- Carries the maker's data on the side of a round switch box. It should be readable from one standpoint; the marking itself is added later.
- The box's side is slightly conical: 55.65 mm in radius at 9 mm above the box's seam and 55.1 mm at 43 mm.
- Room for the plate: from a ledge at 9 mm up to 40 mm, where the side begins to curve inward.
- The box is sealed to IP67, so the plate may not need holes in its wall.
- No load beyond cleaning; the plant room is damp and hosed down.
- 3,000 a year.

With no holes allowed in the box, the plate is glued on, and so it has to lie against the side without force. A flat plate bent round by hand would keep pulling its ends off the glue. This one is rolled to an inside radius of 55.4 mm, which is the box's own radius at 25 mm, the plate's middle height. Over its half-height of 13 mm the cone differs by only 0.2 mm, which the glue takes up.

It is 26 mm high and sits from 12 to 38 mm, leaving 3 mm to the ledge and 2 mm to the curve above. It spans 90° of the side: seen square on, its ends turn away by 45°, and a longer plate would hide its last letters.

Brass C260, 0.5 mm thick, rolls easily and does not rust when hosed. The blank, about 87 mm long, is laser cut without tooling, then rolled and tumbled to take off the sharp edges.

The model, in OpenSCAD:

```openscad
// Nameplate, about the box's axis; Z = 0 is its middle height, 25 mm above the box's seam.

$fn = 360;

PLATE_R = 55.4;
PLATE_H = 26;
PLATE_ARC = 90;
PLATE_T = 0.5;

module plate() {
    rotate_extrude(angle = PLATE_ARC)
        translate([PLATE_R, -PLATE_H / 2])
            square([PLATE_T, PLATE_H]);
}

plate();
```
